To make a cable safe to touch, a shaft turns a blade through 90° onto a fixed live-side contact and so earths it. One blade serves each phase. All distances are from the shaft's axis.

- Shaft: steel, 25 mm, to which the blade is joined for good.
- Fixed contact: 25 mm wide along the shaft, from 187.5 to 217.5 mm away. It must be gripped on both faces with about 290 N.
- For that force a bought tie screw is to be used: M8 thread, 10 mm shoulder 40 mm long, with disc springs.
- A steel sheet lies 32.5 mm from the axis, on the side away from the blade's tip when it is open. The blade must clear it through the whole swing.
- Current: 25 kA for 2 s, with a peak of 63 kA.
- Indoors, rarely operated, must stay low in resistance.
- 2,400 a year.

One strip, 32 × 6 mm, is bent into a long U whose legs stand 25 mm apart inside and straddle the contact. The legs share the current and so attract each other, which tightens the grip just when a fault flows. They reach 212.5 mm, 25 mm onto the contact.

The tie screw crosses at 165 mm, clear of the contact. One leg has its M8 thread, the other a 10.2 mm hole for the shoulder. Between shaft and contact that is the narrowest place: 268 mm² in both legs, or 93 A/mm² at 25 kA.

CuCr1Zr keeps more strength than plain copper when the blade is brazed to its shaft and heated by a fault. Silver keeps the contact resistance low. The bow of the U reaches 28 mm behind the axis, and its rounded corners sweep a radius of about 31.5 mm, just inside the sheet.

The model, in CadQuery:

```python
"""Earthing blade. Twin knife. Its tie screw presses the legs on the contact with 290 N; a fault of 63 kA peak draws them together with 400 N more."""

import cadquery as cq

FRAME_T = 2.5
WALL_Y = 700  # contact wall
WALL_BACK = WALL_Y + FRAME_T
BRANCH_W = 60
BAR_EDGE = 2
SENSOR_HEIGHT = 140
KNIFE_Y = WALL_BACK + SENSOR_HEIGHT
KNIFE = (25, 30)
EARTH_Y = 655
BLADE_SHAFT_D = 25
BLADE_T, BLADE_W, BLADE_TIE, TIE_SHOULDER = 6, 32, 165, (10, 40)

BLADE_SPAN, BLADE_REACH = (KNIFE[0] + BLADE_T) / 2, KNIFE_Y + 25 - EARTH_Y
BLADE_BEND = 1.5 * BLADE_T

centre = (
    cq.Workplane("XZ")
    .moveTo(BLADE_SPAN, -BLADE_REACH)
    .lineTo(BLADE_SPAN, 25 - BLADE_BEND)
    .tangentArcPoint((-BLADE_BEND, BLADE_BEND))
    .lineTo(-BLADE_SPAN + BLADE_BEND, 25)
    .tangentArcPoint((-BLADE_BEND, -BLADE_BEND))
    .lineTo(-BLADE_SPAN, -BLADE_REACH)
    .wire()
)
section = cq.Sketch().rect(BLADE_T, BLADE_W).vertices().fillet(BAR_EDGE)

shaft_hole = cq.Workplane("YZ").circle((BLADE_SHAFT_D + 0.15) / 2).extrude(BRANCH_W, both=True)
tie_hole = cq.Workplane("YZ").center(0, -BLADE_TIE).circle(8 / 2).extrude(-BRANCH_W)
shoulder_hole = (
    cq.Workplane("YZ")
    .center(0, -BLADE_TIE)
    .circle((TIE_SHOULDER[0] + 0.2) / 2)
    .extrude(BRANCH_W)
)

result = (
    cq.Workplane("XY", origin=(BLADE_SPAN, 0, -BLADE_REACH))
    .placeSketch(section)
    .sweep(centre)
    .cut(shaft_hole)
    .cut(tie_hole)
    .cut(shoulder_hole)
)
```
